We need the spring that turns a light contact arm clockwise toward its fixed contact in a vacuum gauge. It is also the arm's only electrical lead, for 1 A.

Take the front of the plate behind it as datum, with the arm's axis as centre. The inner end fixes to a brass ring on the arm's shaft, 3 mm in diameter, from 0.4 to 2.0 mm above the plate. The outer end fixes to a brass tab whose flat face is 6.6 mm below the axis; the tab is 3 mm wide and 2 mm high. A counterweight turns 2.5 mm above the plate.

The arm travels 270°. Over all of it the torque must stay between 0.01 and 0.045 N mm, because the gauge's measuring element has to overcome it. The spring may give off 0.2 W at most. The room is at -50 to +60 °C. Yearly need: 20,000.

Very low torque over 270° asks for a long, thin ribbon; 1 A asks for a good conductor. The two pull against each other, so the alloy decides. Conductor-grade beryllium copper gives 0.036 x 0.212 / 0.05 = 0.15 ohm, or 0.15 W. Phosphor bronze, at about 0.11 ohm mm²/m, would give off 0.47 W.

The ribbon is 0.05 x 1 mm and about 212 mm long. Its rate is 130,000 x 1 x 0.05³ / (12 x 210) = 0.0065 N mm/rad. Set with 95° of wind at the contact, it gives 0.011 N mm there and 0.041 at the far end of travel.

The first half turn hugs the ring and the second steps clear of the solder. The coils then lie 0.45 mm apart, so that they can shift without rubbing. A straight 1.5 mm tail lies flat on the tab for soldering. At 1 mm wide, the ribbon has 0.7 mm or more free above and below.

It is coiled from stock ribbon and stress relieved.

The model, in build123d:

```python
"""Max spiral.

The origin is on the arm's axis at the ribbon's mid-width, 1.2 mm in front of the plate, with z forward.
The tab's face is at x = -6.6 here; turned 90 degrees counterclockwise, seen from the front, it comes below the axis.
"""

from build123d import *

RUNNING = 0.04
COLLET_D = 3
SPIRAL_T = 0.05
CONTACT_SPIRAL_W = 1
SPIRAL_START, SPIRAL_STEP, SPIRAL_HALF_TURNS, SPIRAL_TAIL, ANCHOR_R = 2.35, 0.25, 17, 1.5, 6.6
SPIRAL_CROSSINGS = [(COLLET_D + SPIRAL_T + RUNNING) / 2] * 2 + [SPIRAL_START + SPIRAL_STEP * n for n in range(SPIRAL_HALF_TURNS - 2)] + [ANCHOR_R - SPIRAL_T / 2]
SPIRAL_RADII = [(a + b) / 2 for a, b in zip(SPIRAL_CROSSINGS, SPIRAL_CROSSINGS[1:])]
width = CONTACT_SPIRAL_W

first, *radii = SPIRAL_RADII
with BuildPart() as spring:
    with BuildSketch():
        with BuildLine():
            arc = CenterArc((0, 0), first, 0, 180)
            for r in radii:
                arc = JernArc(arc @ 1, arc % 1, r, 180)
            Line(arc @ 1, arc @ 1 + (arc % 1) * SPIRAL_TAIL)
        trace(line_width=SPIRAL_T)
    extrude(amount=width / 2, both=True)

result = spring.part
```
